This is the first gear of a small gearmotor. It sits on the motor's 2 mm steel shaft, whose end is knurled, and turns a crown gear at 3:1 round a right-angle corner.

Measure from the point where the two axes cross. The motor shaft ends 5.1 mm from it, and the motor's nose begins at 12.5 mm. The crown gear has 24 teeth, made for module 0.5 and 20 degrees. They stand between 6 and 7 mm from its axis, with tips 1.75 mm and roots 2.8 mm below the shaft's axis. Another gear's flat face passes 2.9 mm above that axis.

The motor runs at up to 9,600 rpm. With the car's wheel blocked it gives the gear 1.7 mN m. The box is greased and unsealed. Quantity: 20,000 a year.

A 3:1 ratio against 24 teeth gives 8 teeth, with a pitch radius of 2 mm. The tooth load is small, 1.7 / 2 = 0.85 N, so moulded acetal carries it and runs quietly at 9,600 rpm.

The thin place is the ring between bore and tooth roots. I shift the profile outward by 0.3 module. That reduces the undercut that so few teeth suffer, and puts the roots at 1.53 mm radius. They are straight flats, 1.50 mm from the axis in their middles, so 0.52 mm of plastic remains round the bore. The tips are cut back slightly to 2.61 mm radius. They clear the crown's roots by 0.19 mm and the gear above by 0.29 mm.

The bore is 1.96 mm, an interference of 0.04 mm, and the shaft's knurl bites in to carry the torque. The length is 4.5 mm though the crown's teeth are only 1 mm wide: the rest is grip on the shaft. Teeth and bore run straight through, without draft.

The model, in build123d:

```python
"""Pinion: z along the motor's shaft toward its end, origin on the face nearer the motor, 9.6 mm from where the axes cross."""

import math
from build123d import *

UP = (Align.CENTER, Align.CENTER, Align.MIN)
SIDES = (-1, 1)
DRAFT = 1  # degrees, on moulded walls
FINE_DRAFT = 0.6
PRESS = 0.04  # interference in plastic; a knurl bites deeper
MODULE = 0.5
PRESSURE, BACKLASH, TIP_CUT = math.radians(20), 0.1, 0.08  # the pinions' tips are cut back by so many modules
PINION_T = 8
PINION_SHIFT = 0.3
PINION_L = 4.5
ROTOR_SHAFT = 2


def polar(radius, radians):
    return radius * math.cos(radians), radius * math.sin(radians)


def lean(height, degrees=DRAFT):
    return height * math.tan(math.radians(degrees))


def post(places, d, z_from, z_to, draft=FINE_DRAFT, mode=Mode.ADD):
    """Round bosses, or cored holes, that narrow from z_from toward z_to."""
    height = abs(z_to - z_from)
    wide, narrow = d / 2, d / 2 - lean(height, draft)
    with Locations([(x, y, min(z_from, z_to)) for x, y in places]):
        if draft:
            Cone(*((wide, narrow) if z_to > z_from else (narrow, wide)), height, align=UP, mode=mode)
        else:
            Cylinder(wide, height, align=UP, mode=mode)


def half_tooth(module, teeth, shift, radius):
    """Half the angle that an involute tooth spans at a radius."""
    pitch = module * teeth / 2
    thick = module * (math.pi / 2 + 2 * shift * math.tan(PRESSURE)) - BACKLASH / 2
    angle = math.acos(min(pitch * math.cos(PRESSURE) / radius, 1))
    return thick / (2 * pitch) + math.tan(PRESSURE) - PRESSURE - math.tan(angle) + angle


def spur(module, teeth, shift):
    """An involute wheel's outline, one tooth on +x."""
    pitch, step = module * teeth / 2, 2 * math.pi / teeth
    root, tip = pitch - module * (1.25 - shift), pitch + module * (1 + shift - (TIP_CUT if teeth < 12 else 0))
    start = max(root, pitch * math.cos(PRESSURE))
    flank = [(r, half_tooth(module, teeth, shift, r)) for r in (start, (start + tip) / 2, tip)]
    foot = flank[0][1]
    edges = []
    for at in (k * step for k in range(teeth)):
        edges += [Edge.make_three_point_arc(*(polar(r, at + side * a) for r, a in flank)) for side in SIDES]
        edges += [Edge.make_line(polar(root, at + side * foot), polar(start, at + side * foot)) for side in SIDES if start > root]
        edges.append(Edge.make_line(*(polar(tip, at + side * flank[-1][1]) for side in SIDES)))
        edges.append(Edge.make_line(polar(root, at + foot), polar(root, at + step - foot)))
    return Face(Wire(edges))


def wheel_of(module, teeth, shift, z_from, z_to, turn=0):
    extrude(spur(module, teeth, shift).moved(Location((0, 0, z_from), turn)), z_to - z_from, dir=(0, 0, 1))


with BuildPart() as pinion:
    wheel_of(MODULE, PINION_T, PINION_SHIFT, 0, PINION_L)
    post([(0, 0)], ROTOR_SHAFT - PRESS, 0, PINION_L, 0, Mode.SUBTRACT)

result = pinion.part
```
